- Covers the groove between two modules of a robot arm, hides the clamp in it and keeps dust and splashes out.
- The groove's floor, the clamp's outside, is 112 mm across. The clamp is 10.6 mm wide and in two halves, so two gaps of 2 mm cross the floor, and it has a flat beside each of its two screw heads. The groove's two shoulders are 12 mm apart and 115 mm across, or 116 mm where one belongs to a turning joint.
- At three of the five places one shoulder turns against the other. There a PTFE ring 0.5 mm thick lies in the groove against the turning shoulder, and needs a light, steady push along the axis to seal.
- Service staff take it off and refit it without tools, over the shoulders.
- It may touch people, oil and cleaning agents.
- 25,000 a year.

The cover has to sit tight on the groove's floor, seal on both sides, and still come off by hand. The floor itself cannot seal, as the clamp's gaps run across it, so the two edges must. An endless rubber ring does this by its own stretch and squeeze. NBR stands the oil.

As moulded it is 111 mm inside, so on the 112 mm floor it stays stretched by 0.9% and does not turn. Going over the shoulders it stretches by 3.6 to 4.5%, which a hand can manage.

It is 12.4 mm wide for a 12 mm groove. The squeeze of 0.4 mm presses both edges on the shoulders. Where the PTFE ring takes up 0.5 mm, the squeeze is 0.9 mm, and that is the spring that holds the ring against the turning face.

The wall is 2 mm. The section is a plain rectangle, the same both ways round, so one part serves all five places and cannot be fitted wrongly. It is pressed in a shut mould.

The model, in CadQuery:

```python
"""Large band."""

import cadquery as cq

PORT_R = 57.5
GAP = 12  # the band's groove beyond the mouth
CLAMP_R = 56
BAND_STRETCH, BAND_SQUEEZE = 0.5, 0.4  # bands are drawn as moulded: smaller than their seats, wider than their grooves


def make_ring(inner_r, outer_r, height):
    return cq.Workplane("XY").circle(outer_r).circle(inner_r).extrude(height)


BANDS = {  # inside radius, outside radius, width
    "Large band": (CLAMP_R - BAND_STRETCH, PORT_R, GAP + BAND_SQUEEZE),
}

result = make_ring(*BANDS["Large band"])
```
